- Core of a wing servo's 10 × 30 mm case; carries gears, motor and angle sensor. 15,000 a year.
- Datum: centre of lower joint, z up, y lengthwise. Upper joint z = 9.
- Covers: upper opening 9 × 25.8, round-ended; lower 8.8 × 25.6, R3.2. Four M1.4 screws at (±3.6, ±13.5).
- Output, y = 8.4: bearing 6 × 2, top z = 6.9. Its lug (1.8 wide, radius 3.6, z 7.15 to 11.1) must stop at ±65° from +y under 1.06 N m.
- Gear pins: Ø1.5 at y = 2.7, gears resting at z = 7.575, 160 N; Ø1 at y = −2.2, z = 6.975. Wheels to Ø7.7, undersides from z = 7.
- Motor, y = −6.6: Ø10, front z = 5.6, boss Ø3.98 × 1.
- Sensor, y = 8.4: Ø8, top z = 4.3; tab 4.4 wide, reaching 5.6 toward the motor.
- Board edge: x −1.7 to −0.7, y 0 to 11.5, top z = 0.7.

The lower seats of the output and of both gear pins sit on one deck, so I mill the bearing seat, both pin seats and their bosses from above in one set-up, in 6061. The bosses set the gear heights and save shims. The Ø1.5 pin gets a blind seat 2.575 mm deep; the other stops 0.35 mm above the motor's front.

The motor bore is 10.1 mm in a 10 mm case, so it breaks out. I cut the break-outs to 3.5 mm windows to remove the knife edges. A Ø4 pilot centres the motor by its boss, and the bore's play is the bond line.

A raised ring round the output holds the stop faces. The lug touches them over 0.47 × 3.7 mm at about 3.25 mm radius: 326 N, or 190 MPa, below the 275 MPa yield. The ring also locates the upper cover with 0.02 mm of play, because the pin tips depend on it. The lower spigots have 0.05 mm. Sensor pocket, tab channel and a 1.1 mm board slot are cut from below.

The model, in build123d:

```python
"""Middle case. Origin: the middle of the lower seam face. Only its sides and windows show from outside."""

import math
from collections import namedtuple
from build123d import *

LENGTH, WIDTH, HEIGHT = 30, 10, 35.5
CORNER_R = 1.3
UPPER_SEAM, LOWER_SEAM = 8, 17  # depths
SCREW_PITCH_X, SCREW_PITCH_Y = 7.2, 27
WINDOW_W = 3.5
WINDOW_START = 11
WINDOW_R, WINDOW_NOTCH = 1.5, 2  # the notch that a window leaves in the motor's seat
GEAR_ROOM_W, GEAR_ROOM_L = 9, 25.8
BAY_W = 8.8
BAY_L = 25.6
BAY_R = 3.2
UPPER_SPIGOT_PLAY, LOWER_SPIGOT_PLAY, SPIGOT_H = 0.02, 0.05, 1  # the upper ones locate the top case, and the slender pins follow
UPPER_SPIGOT_Y, LOWER_SPIGOT_Y, SIDE_SPIGOT_Y, SIDE_SPIGOT_L = -10.4, -10.8, 1.8, 3.6
LEAD_IN = 0.3
CASE_SCREW_HOLE = 1.5
Mesh = namedtuple("Mesh", "pinion wheel pinion_d wheel_d shift centres face backlash")
MESHES = [
    Mesh(7, 23, 2.9, 7, 0.5, 4.4, 0.5, 0.03),
    Mesh(8, 25, 3.2, 7.7, 0.55, 4.9, 0.5, 0.02),
    Mesh(8, 25, 3.32, 7.57, 0.8, 4.9, 0.8, 0.02),
    Mesh(8, 25, 3.2, 7.7, 0.55, 4.9, 1.9, 0.012),
    Mesh(10, 27, 3.9, 8.65, 0.65, 5.7, 3.4, 0.012),
]
LAYER_GAP, END_PLAY = 0.1, 0.025  # the end play is that of each of the three thrust faces on a pin
OUTPUT_Y = LENGTH / 2 - 6.6
PIN_A_Y = OUTPUT_Y - MESHES[4].centres
PIN_B_Y = PIN_A_Y - MESHES[1].centres
MOTOR_Y = PIN_B_Y - MESHES[0].centres
Bearing = namedtuple("Bearing", "bore d width")
UPPER_BEARING, LOWER_BEARING = Bearing(5, 8, 2), Bearing(3, 6, 2)
BEARING_PRESS = 0.01
LOWER_SEAT_D = LOWER_BEARING.d - BEARING_PRESS
LIP = 0.4
LEDGE_T, LEDGE_HOLE = 0.6, 5.2
CEILING = LIP + UPPER_BEARING.width
WHEEL_TOP = {k + 1: CEILING + LAYER_GAP + sum(m.face + LAYER_GAP for m in MESHES[k + 1:]) for k in range(5)}
WHEEL_BOTTOM = {k: top + MESHES[k - 1].face for k, top in WHEEL_TOP.items()}
DECK = WHEEL_BOTTOM[1] + LAYER_GAP
DECK_POCKET_W = 8.2
Pin = namedtuple("Pin", "y hole boss_d top boss end")
PIN_A = Pin(PIN_A_Y, 1.5, 2.5, 0.6, WHEEL_BOTTOM[2] + END_PLAY, 12)
PIN_B = Pin(PIN_B_Y, 1, 2.3, 3.6, WHEEL_BOTTOM[1] + END_PLAY, 11.05)
PIN_FOOT_CHAMFER = 0.1
TRAVEL = 60
STOP_ANGLE, STOP_GAP = TRAVEL + 5, 0.25
STOP_LUG_W = 1.8
STOP_LUG_R = 3.6
STOP_TRACK_R, STOP_SLOT_W, STOP_SLOT_START = 3.75, 1, 2.4
STOP_RING_BACK, STOP_RING_BORE, STOP_RING_TOP = 2, 6.3, WHEEL_BOTTOM[5] + STOP_GAP
LOWER_SEAT_LEAD_IN = 0.15  # as much as the ring's bore leaves
MOTOR_FRONT = 11.4
MOTOR_BORE = 10.1
MOTOR_BOSS_HOLE = 4
MOTOR_LEAD_IN_ARC = 100  # the bore's chamfer keeps away from the thin edges of the windows
POT_D = 8
POT_PLAY = 0.2
POT_TAB_W, POT_TAB_L, POT_TAB_R = 4.4, 5.6, 1.5
POT_TOP = DECK + LOWER_BEARING.width + LEDGE_T
POT_CHANNEL_END, POT_CHANNEL_R = OUTPUT_Y - POT_TAB_L - POT_PLAY / 2, POT_TAB_R + POT_PLAY / 2
BOARD_T = 1
BOARD_BACK_X, BOARD_START, BOARD_TOP, BOARD_PLAY = -1.7, 0, 16.3, 0.1
BOARD_SLOT_X, BOARD_SLOT_W = BOARD_BACK_X + BOARD_T / 2, BOARD_T + BOARD_PLAY
SCREW_SPOTS = [(sx * SCREW_PITCH_X / 2, sy * SCREW_PITCH_Y / 2) for sy in (1, -1) for sx in (1, -1)]
BASE = (Align.CENTER, Align.CENTER, Align.MIN)
HANG = (Align.CENTER, Align.CENTER, Align.MAX)


def polar(radius, degrees):
    return radius * math.cos(math.radians(degrees)), radius * math.sin(math.radians(degrees))


def underside(y, z):
    """A place on the middle plane that looks down."""
    return Plane((0, y, z), x_dir=(1, 0, 0), z_dir=(0, 0, -1))


def stop_slot(side, along):
    """A point on the middle of the slot whose outer flank stops the lug."""
    (x, y), (dx, dy) = polar(along, 90 - STOP_ANGLE), polar((STOP_LUG_W - STOP_SLOT_W) / 2, -STOP_ANGLE)
    return side * (x + dx), OUTPUT_Y + y + dy


def z(depth):
    return LOWER_SEAM - depth

beyond, before = (Align.CENTER, Align.MIN), (Align.CENTER, Align.MAX)
track = CenterArc((0, OUTPUT_Y), STOP_TRACK_R - STOP_SLOT_W / 2, 90 - STOP_ANGLE, 2 * STOP_ANGLE)
bore, pocket = MOTOR_BORE / 2, (POT_D + POT_PLAY) / 2
with BuildPart() as case:
    with BuildSketch():
        RectangleRounded(WIDTH, LENGTH, CORNER_R)
    extrude(amount=z(UPPER_SEAM))
    for y, align, high in ((OUTPUT_Y - STOP_RING_BACK, beyond, UPPER_SEAM - STOP_RING_TOP), (UPPER_SPIGOT_Y, before, SPIGOT_H)):
        with BuildSketch(Plane.XY.offset(z(UPPER_SEAM))):  # stop ring and spigot, which locate the top case
            SlotOverall(GEAR_ROOM_L - UPPER_SPIGOT_PLAY, GEAR_ROOM_W - UPPER_SPIGOT_PLAY, rotation=90)
            with Locations((0, y)):
                Rectangle(WIDTH, LENGTH, align=align, mode=Mode.INTERSECT)
        spigot = extrude(amount=high)
        chamfer(case.faces().filter_by(Axis.Z).sort_by_distance(spigot.faces().sort_by(Axis.Z)[-1].center())[0].edges(), LEAD_IN)
    with BuildSketch():  # spigots that locate the bottom case
        RectangleRounded(BAY_W - LOWER_SPIGOT_PLAY, BAY_L - LOWER_SPIGOT_PLAY, BAY_R - LOWER_SPIGOT_PLAY / 2)
        with Locations((0, LOWER_SPIGOT_Y)):
            Rectangle(WIDTH, LENGTH, align=beyond, mode=Mode.SUBTRACT)
        with Locations((0, SIDE_SPIGOT_Y)):
            Rectangle(BAY_W - LOWER_SPIGOT_PLAY, SIDE_SPIGOT_L)
    extrude(amount=-SPIGOT_H)
    chamfer(case.edges().group_by(Axis.Z)[0], LEAD_IN)
    with BuildSketch(Plane.XY.offset(z(DECK))):  # pocket for the lower wheels
        with Locations((0, (PIN_A_Y + PIN_B_Y) / 2)):
            SlotCenterToCenter(MESHES[1].centres, DECK_POCKET_W, rotation=90)
        with Locations((0, OUTPUT_Y)):
            Circle(STOP_RING_BORE / 2)
        with Locations((0, MOTOR_Y)):
            Circle(MOTOR_BOSS_HOLE / 2)
    extrude(amount=DECK, mode=Mode.SUBTRACT)
    with BuildSketch(Plane.XY.offset(z(DECK))):  # track for the stop lug
        SlotArc(track, STOP_SLOT_W)
        for side in (1, -1):
            SlotCenterPoint(stop_slot(side, (STOP_SLOT_START + STOP_LUG_R) / 2), stop_slot(side, STOP_LUG_R), STOP_SLOT_W)
    extrude(amount=DECK, mode=Mode.SUBTRACT)
    with Locations((0, OUTPUT_Y, z(DECK))):  # bearing seat
        CounterSinkHole(LOWER_SEAT_D / 2, LOWER_SEAT_D / 2 + LOWER_SEAT_LEAD_IN, LOWER_BEARING.width, 90)
        Hole(LEDGE_HOLE / 2)
    for pin in (PIN_A, PIN_B):  # bosses that carry the gears, with blind seats for the pins
        with Locations((0, pin.y, z(pin.boss))):
            Cylinder(pin.boss_d / 2, DECK - pin.boss, align=HANG)
            CounterSinkHole(pin.hole / 2, pin.hole / 2 + PIN_FOOT_CHAMFER, pin.end - pin.boss, 90)
    with Locations(underside(MOTOR_Y, z(MOTOR_FRONT))):  # motor bore and pilot
        Cylinder(bore, HEIGHT, align=BASE, mode=Mode.SUBTRACT)
        CounterSinkHole(MOTOR_BOSS_HOLE / 2, MOTOR_BOSS_HOLE / 2 + LEAD_IN, MOTOR_FRONT, 90)
    with BuildSketch(Plane.XY.offset(z(WINDOW_START))):  # windows where the bore breaks out
        with GridLocations(WIDTH, 0, 2, 1), Locations((0, MOTOR_Y)):
            RectangleRounded(2 * WINDOW_NOTCH, WINDOW_W, WINDOW_R)
    extrude(amount=-HEIGHT, mode=Mode.SUBTRACT)
    with Locations(underside(MOTOR_Y, -SPIGOT_H)):  # lead-ins of the motor bore, on the spigot and across from it
        Cone(bore, bore + LEAD_IN, LEAD_IN, align=HANG, mode=Mode.SUBTRACT)
    with BuildSketch(Plane((0, MOTOR_Y, 0), x_dir=polar(1, 90 - MOTOR_LEAD_IN_ARC / 2), z_dir=polar(1, -MOTOR_LEAD_IN_ARC / 2))):
        Polygon((bore - LEAD_IN, 0), (bore + LEAD_IN, 0), (bore - LEAD_IN, 2 * LEAD_IN), align=None)
    revolve(axis=Axis((0, MOTOR_Y, 0), (0, 0, 1)), revolution_arc=MOTOR_LEAD_IN_ARC, mode=Mode.SUBTRACT)
    with Locations(underside(OUTPUT_Y, 0)):  # potentiometer pocket
        CounterSinkHole(pocket, pocket + LEAD_IN, z(POT_TOP), 90)
    for z0, grow, high, taper in ((-SPIGOT_H, 0, SPIGOT_H + z(POT_TOP), 0), (-SPIGOT_H, LEAD_IN, LEAD_IN, 45)):
        with BuildSketch(Plane.XY.offset(z0)):  # channel that keys its terminal tab, and its lead-in
            with Locations((0, POT_CHANNEL_END - grow)):
                RectangleRounded(POT_TAB_W + POT_PLAY + 2 * grow, POT_TAB_L, POT_CHANNEL_R + grow, align=beyond)
        extrude(amount=high, taper=taper, mode=Mode.SUBTRACT)
        with BuildSketch(Plane.XY.offset(z0)):  # slot for the board, and its lead-in
            with Locations((BOARD_SLOT_X, (BOARD_START + OUTPUT_Y) / 2)):
                SlotCenterToCenter(OUTPUT_Y - BOARD_START, BOARD_SLOT_W + 2 * grow, rotation=90)
        extrude(amount=min(high, SPIGOT_H + z(BOARD_TOP)), taper=taper, mode=Mode.SUBTRACT)
    with Locations(*SCREW_SPOTS):
        Hole(CASE_SCREW_HOLE / 2)

result = case.part
```
